Bearing for the pinned eyes of a heavy hydraulic cylinder. There are four in each tool, so 600 a year, all alike.

- Pin: 79.9 mm, hardened and ground. Finished bore 80 mm.
- Seat: bore 95 mm, 60 mm deep, in steel.
- Load: 445 kN on each, while the eye rocks by up to 37°, slowly.
- Grease: in one eye it arrives from outside, through a hole in the seat at mid-length, at any angle to the bush. In the other eye it enters at the bush's inner end.
- Dust and water surround the joint. It is greased by hand gun.
- It must stay in its seat without screws.

The pressure is high and the movement slow: 445 kN over 80 × 52 mm, leaving out the grease groove, is 107 N/mm². I choose case-hardened 16MnCr5, a hard skin on a tough core, running on the hardened pin with grease between.

The wall is 7.5 mm and the length fills the 60 mm seat. The outside is 0.08 mm over the seat for a press fit, with a 2 mm lead-in at each end. Pressing closes the bore by 0.05 to 0.06 mm, as the seat gives a little too. The bore is made 0.08 mm large, so it ends 0.02 to 0.03 mm over 80 mm. The pin then has 0.12 to 0.13 mm of play, which does no harm in a slow, greased joint.

Grease must get through wherever the bush happens to sit. An outer groove, 8 mm wide and 1 mm deep, lines up with the feed hole at any angle. Two 6 mm holes lead from it to an inner groove 1.5 mm deep, which spreads the grease round the pin.

It is turned, grooved and drilled while soft, then case hardened and ground.

The part in CadQuery (millimetres):

```python
"""Eye bush. Grease that arrives through the seat runs round the outer groove and through two holes to the inner one."""

import cadquery as cq

GREASE_D = 6
EYE_BUSH = (80, 95, 60)
PRESS = 0.08


def bush_profile(size):
    """Pressing it in closes the bore nearly to its size."""
    bore, d, length = size
    return [(bore + PRESS, length), (d - 1, length), (d + PRESS, length - 2), (d + PRESS, 2), (d - 1, 0), (bore + PRESS, 0)]


def grease_groove(size, d):
    return size[2] / 2 - GREASE_D / 2 - 1, GREASE_D + 2, d


EYE_GROOVE = grease_groove(EYE_BUSH, EYE_BUSH[0] + 3)
FEED_GROOVE = grease_groove(EYE_BUSH, EYE_BUSH[1] - 2)

bush = (
    cq.Workplane("XZ")
    .polyline([(d / 2, z) for d, z in bush_profile(EYE_BUSH)])
    .close()
    .revolve(360, (0, 0, 0), (0, 1, 0))
)

z, width, d = FEED_GROOVE
outer_groove = cq.Workplane("XY", origin=(0, 0, z)).circle(d).circle(d / 2).extrude(width)

z, width, d = EYE_GROOVE
inner_groove = cq.Workplane("XY", origin=(0, 0, z)).circle(d / 2).extrude(width)

bush_holes = (
    cq.Workplane("YZ", origin=(0, 0, EYE_BUSH[2] / 2))
    .circle(GREASE_D / 2)
    .extrude(EYE_BUSH[1] / 2, both=True)
)

result = bush.cut(outer_groove).cut(inner_groove).cut(bush_holes)
```
